- Holds the turning axis of a desktop robot arm, and its motor. Datum: that axis, desk at z = 0, x toward the motor.
- Stands on three legs at 90, 180 and 270 degrees, tops at z = 38.5, M4 screws 25 mm out, ±12.7 mm aside.
- Thrust bearing 25 x 42 x 11, underside at z = 45.
- Two flanged bearings 6 x 13 x 5 (flange 15 x 1) on the axis. Springs push the lower one up with 130 N.
- NEMA 17 motor, shaft up, at x = 38.3, sliding 1.2 mm each way. Motors up to 40 mm long must clear the desk. The case reaches 50 °C. A spanner must reach its screws from the side.
- The pulley above starts at z = 53; a groove in its underside, 21 to 26 mm out and 3 mm deep, takes a stop opposite the motor. With the arm in the middle of its swing, the groove runs 105 degrees to each side of the stop. The arm must turn 90 degrees each way.
- Home switch: two 2 mm screws, one 6.5 mm above the other, around (35, 28, 55.5).
- 200 a year.

PETG, because the motor's 50 °C is too close to where PLA softens, and the springs never let go. Their 130 N rests on a ring from 13.7 to 15 mm, about 4.5 MPa.

Both radial bearings share one bore, printed upright and reamed in one pass so that they line up. The upper one sits in a 22 mm boss that rises inside the thrust bearing, which saves height. The thrust bearing has a 42.4 mm seat, 7 mm deep.

The motor's plate is 5 mm thick with its underside at z = 40.5, so a 40 mm motor clears the desk by 0.5 mm. The seat's wall is cut away over 50 degrees to each side of the motor, or a spanner couldn't reach the two inner screws.

A lug 12 degrees to each side of the rear rises to z = 55.5 as the hard stop. The switch has a 4.5 mm thick post on a wing of the motor plate.

CAD program (build123d, mm):

```python
"""Socket."""

from build123d import *

SEAT_D = 12.93                # reamed press seat for the 13 mm flanged bearings
FLANGE_ROOM = 15.3
M4_HOLE = 4.4
M3_HOLE = 3.4
LEAD_IN = 0.4
PILOTS = {2: 1.6, 2.2: 1.8, 2.5: 2}   # drilled holes of thread-forming screws
THRUST_ROOM = 0.4             # round the thrust bearing's washers, which the balls centre
BEARING_W = 5
FLANGE_T = 1
THRUST_D = 42
MOTOR_W = 42.3
MOTOR_HOLES = 31
MOTOR_PILOT = 22
MOTOR_SLIDE = 1.2             # each way, to tension the belt
MOTOR_PLATE_T = 5
SWITCH_HOLES = 6.5
BELT_CENTRES = 38.3
LEG_ANGLES = (90, 180, 270)
LEG_SCREW = (25, 12.7)
SOCKET_Z, SOCKET_DECK, SOCKET_TOP = 38.5, 43.5, 52
BASE_MOTOR_Z = 40.5           # its face: a motor of up to 40 mm hangs clear of the bench
SOCKET_LOW, SOCKET_HIGH = (33.5, 16.5), (26.5, 13)   # corners of its octagons
THRUST_Z, BOSS_TOP = 45, 50
BASE_SWITCH = (35, 28, 55.5)
STOP_LUG_R, STOP_LUG_HALF, STOP_LUG_TOP = 25.5, 12, 55.5      # outer radius, half angle, height
SPANNER_BAY = 50              # half angle of the socket's opening round the base motor's screws
SWITCH_POST_T = 4.5
FLIP = Rot(180, 0, 0)
SIDES = (-1, 1)               # signs of a mirrored pair
MOTOR_SCREWS = [(a * MOTOR_HOLES / 2, b * MOTOR_HOLES / 2) for a in SIDES for b in SIDES]
SWITCH_SCREWS = [Pos(s * SWITCH_HOLES / 2, 0) for s in SIDES]
ON_BASE_SWITCH = Location(Plane(BASE_SWITCH, x_dir=(0, 0, 1), z_dir=(0, -1, 0)))


def prism(points, low, high, plane=Plane.XY, mode=Mode.ADD):
    """A polygon on a plane, from low to high along the plane's normal."""
    outline = Face(Wire.make_polygon([(*p, low) for p in points]))
    return extrude(plane * outline, amount=high - low, dir=plane.z_dir, mode=mode)


def block(x, y, z, mode=Mode.ADD):
    """A box between two values on each axis."""
    with Locations((sum(x) / 2, sum(y) / 2, sum(z) / 2)):
        Box(abs(x[1] - x[0]), abs(y[1] - y[0]), abs(z[1] - z[0]), mode=mode)


def turned(points, at=Location(), mode=Mode.ADD):
    """A profile of radii and heights, revolved about the frame's z."""
    solid = Solid.revolve(Face(Wire.make_polygon([(r, 0, z) for r, z in points])), 360, Axis.Z)
    add(solid.moved(at), mode=mode)


def bore(places, d, depth, lead=0):
    """Holes from each frame's origin down its -z."""
    mouth = [(d / 2 + lead, 0), (d / 2, -lead)] if lead else [(d / 2, 0)]
    for at in places:
        turned([(0, 0), *mouth, (d / 2, -depth), (0, -depth)], at, Mode.SUBTRACT)


def bearing_seat(at, sunk=FLANGE_T):
    """The seat of a flanged bearing whose flange stops on a shoulder this far below the face."""
    mouth = [(FLANGE_ROOM / 2, 0), (FLANGE_ROOM / 2, -sunk)] if sunk else []
    end = -sunk - BEARING_W
    turned([(0, 0), *mouth, (SEAT_D / 2 + LEAD_IN, -sunk), (SEAT_D / 2, -sunk - LEAD_IN), (SEAT_D / 2, end), (0, end)], at, Mode.SUBTRACT)


def slots(places, d, depth):
    """Slots along each frame's x, in which a motor slides."""
    for at in places:
        with BuildSketch() as slot:
            SlotCenterToCenter(2 * MOTOR_SLIDE, d)
        extrude(slot.face().moved(at), amount=depth, dir=-Plane(at).z_dir, mode=Mode.SUBTRACT)


def motor_seat(at, thickness):
    """NEMA 17 face; the frame lies on the side of the screw heads."""
    slots([at], MOTOR_PILOT + 0.4, thickness)
    slots([at * Pos(*p) for p in MOTOR_SCREWS], M3_HOLE, thickness)


def sector(radii, heights, middle, half, mode=Mode.ADD):
    """Part of a ring about z."""
    section = Face(Wire.make_polygon([(radii[a], 0, heights[b]) for a, b in ((0, 0), (1, 0), (1, 1), (0, 1))]))
    revolve(Rot(0, 0, middle - half) * section, Axis.Z, 2 * half, mode=mode)


def clipped(a, b):
    """Corners of a square of half width a whose sides are 2 b long."""
    return [(a, -b), (a, b), (b, a), (-b, a), (-a, b), (-a, -b), (-b, -a), (b, -a)]


plate_end, plate_half = BELT_CENTRES + MOTOR_W / 2, 21.5
post_x, post_y, post_z = BASE_SWITCH
screws = [Rot(0, 0, a) * Pos(LEG_SCREW[0], s * LEG_SCREW[1], SOCKET_DECK) for a in LEG_ANGLES for s in SIDES]
plate_top, thrust_r = BASE_MOTOR_Z + MOTOR_PLATE_T, (THRUST_D + THRUST_ROOM) / 2
with BuildPart() as socket:
    prism(clipped(*SOCKET_LOW), SOCKET_Z, SOCKET_DECK)
    loft([Face(Wire.make_polygon([(*p, z) for p in clipped(*size)])) for size, z in ((SOCKET_LOW, SOCKET_DECK), (SOCKET_HIGH, SOCKET_TOP))], ruled=True)
    sector((thrust_r, plate_end), (plate_top, SOCKET_TOP), 0, SPANNER_BAY, Mode.SUBTRACT)
    # motor plate, with a wing and a post for the home switch
    prism([(20, -plate_half), (plate_end - 3.5, -plate_half), (plate_end, 3.5 - plate_half), (plate_end, plate_half - 3.5), (plate_end - 3.5, plate_half),
           (post_x + 14, plate_half), (post_x + 4, SOCKET_LOW[0]), (27.5, SOCKET_LOW[0]), (20, 26)], SOCKET_Z, plate_top)
    # the recess that lifts the motor
    for start, half in ((BELT_CENTRES - plate_half - MOTOR_SLIDE, plate_half), (21, SOCKET_LOW[0])):
        block((start, plate_end), (-half, half), (SOCKET_Z, BASE_MOTOR_Z), Mode.SUBTRACT)
    block((post_x - 5, post_x + 4), (post_y, post_y + SWITCH_POST_T), (plate_top, post_z + 7.5))
    bore([ON_BASE_SWITCH * p for p in SWITCH_SCREWS], PILOTS[2], SWITCH_POST_T)
    # seat of the 51105 thrust bearing round the boss of the two radial bearings
    bore([Pos(0, 0, SOCKET_TOP)], 2 * thrust_r, SOCKET_TOP - THRUST_Z, LEAD_IN)
    sector((thrust_r + 0.8, STOP_LUG_R), (SOCKET_TOP, STOP_LUG_TOP), 180, STOP_LUG_HALF)  # hard stop
    turned([(0, THRUST_Z), (11, THRUST_Z), (11, BOSS_TOP - 0.5), (10.5, BOSS_TOP), (0, BOSS_TOP)])
    bearing_seat(Pos(0, 0, BOSS_TOP), 0)
    bearing_seat(Pos(0, 0, SOCKET_Z) * FLIP, 0)
    bore([Pos(0, 0, BOSS_TOP)], SEAT_D, BOSS_TOP - SOCKET_Z)
    bore(screws, M4_HOLE, SOCKET_DECK - SOCKET_Z)
    bore([at * FLIP for at in screws], 7.6, 10)
    for at, s in zip(screws, 3 * SIDES):  # the counterbores open toward the corners, without a knife edge
        prism([(0, -3.8), (10, -3.8), (10, 3.8), (0, 3.8)], 3.5, 10, Plane(at * Rot(0, 0, s * 22.5)), Mode.SUBTRACT)
    motor_seat(Pos(BELT_CENTRES, 0, plate_top), MOTOR_PLATE_T)

result = socket.part
```
